A toaster's lever is held down by an electromagnet, which grips a soft steel keeper of 24 x 12 x 1.52 mm. This part carries the keeper on the front of a steel plate that moves 65 mm down. Heights z are from the worktop with the plate up, and y is from the magnet's middle. The keeper's underside belongs at z = 115, its centre 6.3 mm in front of the plate, with its length along y. The magnet's poles cover 19 mm along y and 6 mm the other way, with their tops at z = 50; the winding ends 3 mm lower. The keeper must be free to seat flat. Screws of 2.2 mm come through the plate at y = ±5, z = 124. Pulling up on a latched handle loads the keeper with 30 N, and leaning on it presses the holder down on the keeper with 42 N.

A rigidly fixed keeper would touch one pole and gap at another, so it floats: 0.6 mm in height and 0.3 mm at each end of its pocket. It slides in from the back, and the plate then shuts it in without a fastener of its own.

Two lips carry it, each under 1.5 mm of its length. The 21 mm opening between them lets the 19 mm poles in. The lips are 1.8 mm thick, which leaves 1.2 mm above the winding as the keeper lands, and 0.6 mm when someone leans on the handle. Sharing 30 N, each sees about 4 MPa.

The 42 N from above goes through a 2 mm roof with a web over its middle. Higher up, the body is cored from the front, and two posts, 7 mm long, take the 5 mm of each screw that comes through the plate.

Glass-filled PBT V0 stays stiff beside the warm, live winding. The mould parts at the back, where the pocket is cored as well.

The model, in FreeCAD:

```python
"""Keeper holder. The keeper floats in it, so that it seats flat on the poles."""

import math

import FreeCAD as App
import Part
from FreeCAD import Vector

WALL = 2
DRAFT = 1
SMALL_PILOT = 1.75
UNIT_SCREWS = 10
UNIT_Z = 124
LATCH_Z = 115
KEEPER_L = 24
KEEPER_W = 12
KEEPER_T = 1.52
KEEPER_FLOAT = 0.6
BOTH = (-1, 1)


def span(width, height, r=0):
    """A rectangle, with its corners rounded if r is given."""
    y, z = width / 2, height / 2
    if not r:
        corners = [Vector(0, y, z), Vector(0, -y, z), Vector(0, -y, -z), Vector(0, y, -z)]
        return Part.makePolygon(corners + corners[:1])
    m = r * (1 - math.sqrt(0.5))
    arcs = [
        Part.Arc(Vector(0, y, z - r), Vector(0, y - m, z - m), Vector(0, y - r, z)),
        Part.Arc(Vector(0, r - y, z), Vector(0, m - y, z - m), Vector(0, -y, z - r)),
        Part.Arc(Vector(0, -y, r - z), Vector(0, m - y, m - z), Vector(0, r - y, -z)),
        Part.Arc(Vector(0, y - r, -z), Vector(0, y - m, m - z), Vector(0, y, r - z)),
    ]
    edges = []
    for i, arc in enumerate(arcs):
        edges.append(Part.LineSegment(arcs[i - 1].EndPoint, arc.StartPoint).toShape())
        edges.append(arc.toShape())
    return Part.Wire(edges)


def drafted(x, amount, half, v0, v1, taper, r=0):
    """A drafted block from the plane at x, half wide to each side, between v0 and v1 in z."""
    grow = -abs(amount) * math.tan(math.radians(taper))
    start = span(2 * half, v1 - v0, r)
    end = span(2 * (half + grow), v1 - v0 + 2 * grow, r + grow if r else 0)
    z = (v0 + v1) / 2
    return Part.makeLoft(
        [start.translated(Vector(x, 0, z)), end.translated(Vector(x + amount, 0, z))], True, True
    )


def keeper_pocket(out=0):
    """The keeper's pocket, and the gap below it that the magnet's poles enter."""
    deep, half = KEEPER_W + 0.6, KEEPER_L / 2 + 0.3
    pocket = drafted(-deep, deep + out, half, LATCH_Z, LATCH_Z + KEEPER_T + KEEPER_FLOAT, -DRAFT / 2)
    gap = drafted(-deep, deep + out, half - 1.8, LATCH_Z - 3, LATCH_Z, -DRAFT / 2)
    return pocket.fuse(gap)


deep, half = KEEPER_W + 0.6, KEEPER_L / 2 + 2.2
body = drafted(0, -deep - WALL, half, LATCH_Z - 1.8, UNIT_Z + 5, DRAFT / 2, 1)
body = body.cut(keeper_pocket(1))
body = body.cut(
    drafted(
        -WALL,
        -deep,
        half - WALL,
        LATCH_Z + KEEPER_T + KEEPER_FLOAT + WALL,
        UNIT_Z + 5 - WALL,
        -DRAFT / 2,
        0.5,
    )
)

screws = [(k * UNIT_SCREWS / 2, UNIT_Z) for k in BOTH]
for y, z in screws:
    boss = Part.makeCone(2.5, 2.4, 7, Vector(0, y, z), Vector(-1, 0, 0))
    pilot = Part.makeCylinder(SMALL_PILOT / 2, 7, Vector(0, y, z), Vector(-1, 0, 0))
    body = body.fuse(boss).cut(pilot)

# a web on top of the keeper's roof
web = drafted(-WALL, 1 - deep, 0.7, LATCH_Z + KEEPER_T + 1.5, UNIT_Z + 4, DRAFT / 2)

result = body.fuse(web).removeSplitter()
Part.show(result)
```
